Leaks from a hot-water bath must not reach the computer and pump below it. The bath's jacket is 235 mm wide and 1053 mm long, centred 202 mm behind the frame's front. This part catches the drips and rests on two side rails, 50 mm wide, whose inner faces are 1100 mm apart and outer faces 1200 mm. M5 threads in the rails lie 563 mm to either side of the middle, 100 and 300 mm behind the frame's front. Two strips, fitted across at 540 mm from the middle, hold the water back from those screws. A 13 mm drain tube is welded in 500 mm right of the middle, 320 mm behind the front. It goes in from the side of the frame. Yearly need: 20.

I fold it from one 1 mm sheet of 304, which needs no paint under hot drips and takes the welds of strips and tube. It is 1190 mm long, so it lies on both rails and stays inside their outer faces. Its 280 mm width reaches 14 mm past the jacket in front and 30 mm behind.

The two long edges are turned up by 25 mm. Between the strips it holds about 1080 x 278 x 24 mm = 7.2 litres. The lips also make it a beam: under that water it sags about 0.7 mm over the 1100 mm span, while a flat 1 mm sheet would hang like a cloth. The ends stay open, since the strips close them, and two bends are enough.

The screw holes are 6.6 mm for M5, to take up the welded frame's error. The drain hole is 13.2 mm, a close fit for welding.

The model, in build123d:

```python
"""Drip tray; the origin is the middle of its underside, 210 mm behind the frame's front."""

from build123d import *

UP = (0, 0, 1)
RIGHT = (1, 0, 0)
SIDES = (-1, 1)
CUT = Mode.SUBTRACT
CLEAR = {3: 3.4, 4: 4.5, 5: 5.5, 6: 6.6, 8: 9}  # ISO 273 medium
G34 = (26.44, 1.814)
G12 = (20.96, 1.814)
WIDTH, DEPTH = 1200, 600
TUBE = 50
LEG_X = (WIDTH - TUBE) / 2
WELD_GAP = 0.1
PANEL_SCREW_IN = 12
SIDE_SCREWS = (-200, 0, 200)
TAIL_D = {G12: 13, G34: 19}
TRAY_L = 1190
TRAY_W = 280
TRAY_H = 25
TRAY_T = 1
TRAY_Y = 210
SPOUT_X = 500
SPOUT_Y = 320
TRAY_SCREWS = [(sx * (LEG_X - PANEL_SCREW_IN), DEPTH / 2 + y) for sx in SIDES for y in SIDE_SCREWS[:2]]


def at(x, y, z, way=UP, turn=0):
    """A place whose own z points along way; on a wall, its own y points up."""
    return Plane((x, y, z), RIGHT if way[2] else Vector(UP).cross(Vector(way)), way).location * Rot(0, 0, turn)


def rods(d, starts, way, length, mode=Mode.ADD):
    with Locations(*[at(*p, way) for p in starts]):
        Cylinder(d / 2, length, align=(Align.CENTER, Align.CENTER, Align.MIN), mode=mode)


def drill(d, starts, way, depth):
    rods(d, starts, way, depth, CUT)


def fold(plane, line, t, length):
    """Sheet t thick with square bends of inside radius t: one face follows line, the metal lies to its left."""
    line = [Vector(p) for p in line]
    left = [Vector(UP).cross((b - a).normalized()) * t for a, b in zip(line, line[1:])]
    other = [p + a + b for p, a, b in zip(line, [Vector(), *left], [*left, Vector()])]
    with BuildSketch(plane) as section:
        Polygon(*[(p.X, p.Y) for p in line + other[::-1]], align=None)
        for k in range(1, len(line) - 1):
            outer, inner = (line[k], other[k])[::1 if left[k - 1].cross(left[k]).Z > 0 else -1]
            fillet(section.vertices().sort_by_distance(outer)[0], 2 * t)
            fillet(section.vertices().sort_by_distance(inner)[0], t)
    extrude(section.sketch, length / 2, both=True)


def channel(width, height):
    return [(-width / 2, height), (-width / 2, 0), (width / 2, 0), (width / 2, height)]


with BuildPart() as pan:
    fold(Plane.YZ, channel(TRAY_W, TRAY_H), TRAY_T, TRAY_L)
    drill(CLEAR[6], [(x, y - TRAY_Y, 0) for x, y in TRAY_SCREWS], UP, TRAY_T)
    drill(TAIL_D[G12] + 2 * WELD_GAP, [(SPOUT_X, SPOUT_Y - TRAY_Y, 0)], UP, TRAY_T)

result = pan.part
```
